The pumping stack of our evaporator hangs under the chamber's baseplate from one joint. You are designing the lower flange of that joint, to ISO-K 100. 40 a year.

Datum is the port's axis and your sealing face.
- **Above:** a baseplate port of Ø96. A standard centring ring with an O-ring lies between the faces; its bore is 98 mm and its lip of Ø101.7 enters your part by 2 mm.
- **Clamping:** four standard claws at 90°, made for a flange Ø130 × 12 mm. Each is 16 mm wide, is tightened by an M8 bolt into the baseplate, and has a tooth that reaches 2 mm into the flange's back, between radii of 58 and 61.5 mm.
- **Below:** a stainless 304 tube, 110 mm outside and 104 mm inside, is welded to your back face. Its side ports must point in set directions.

The inside is at high vacuum and the joint is leak tested with helium. With the chamber vented, the stack's weight hangs on the claws; allow 250 N, and assume that one claw may take it all.

The joint has to seal, carry the stack and leave the port as wide as it is. The flange is of 304, like the tube it is welded to. A ring is laser cut from plate and turned, with the sealing face last.

Outside it follows the standard: Ø130 × 12 mm, with a recess of Ø102 × 4.5 mm for the centring ring. The bore is 98 mm, equal to the ring's and wider than the Ø96 port, so it does not throttle the pump.

For the claws' teeth I cut a groove in the back, Ø115 to Ø125 and 2 mm deep. It runs all the way round, so the tube can be welded on at any angle and its ports still point where they should. Between tube and groove 2.5 mm of flat face remains for the weld.

Under the groove the flange is 10 mm thick. With 250 N on one claw 16 mm wide, 5 mm outside the tube, it sees 250 · 5/(16 · 10²/6) = 5 MPa. The bolts load it more than the weight does. With 10 kN in an M8 bolt, up to half goes to the tooth and the rest to the claw's heel on the baseplate: 5000 · 5/(16 · 10²/6) = 94 MPa, less than half of the 205 MPa at which 304 yields.

The part in build123d (millimetres):

```python
"""Spool flange. ISO-K 100."""

from build123d import *

PORT_D = 96
ISO = {63: (95, 70, 110), 100: (130, 102, 145)}  # ISO 1609: outside of the K flange, recess, bolt circle
CLAW_GROOVE = (5, 15)
FLANGE_T = 12
ISO_RECESS = 4.5


def profile(points, plane=Plane.XY):
    """The face inside the points (u, v); a third number rounds that corner."""
    face = Face(Wire.make_polygon([p[:2] for p in points]))
    for u, v, r in (p for p in points if len(p) > 2 and p[2]):
        face = face.fillet_2d(r, [face.vertices().sort_by_distance((u, v, 0))[0]])
    return face.moved(plane.location)


def turn(points, arc=360, mode=Mode.ADD):
    """A profile (r, z) revolved about z."""
    revolve(profile(points, Plane.XZ), Axis.Z, arc, mode=mode)


def iso_k_flange(size, bore):
    d, recess, _ = ISO[size]
    r, back, (outer, inner) = d / 2, -FLANGE_T, ((d - less) / 2 for less in CLAW_GROOVE)
    turn([(recess / 2, 0), (r, 0), (r, back), (outer, back), (outer, back + 2), (inner, back + 2), (inner, back),
          (bore / 2, back), (bore / 2, -ISO_RECESS), (recess / 2, -ISO_RECESS)])


with BuildPart() as flange:
    iso_k_flange(100, PORT_D + 2)

result = flange.part
```
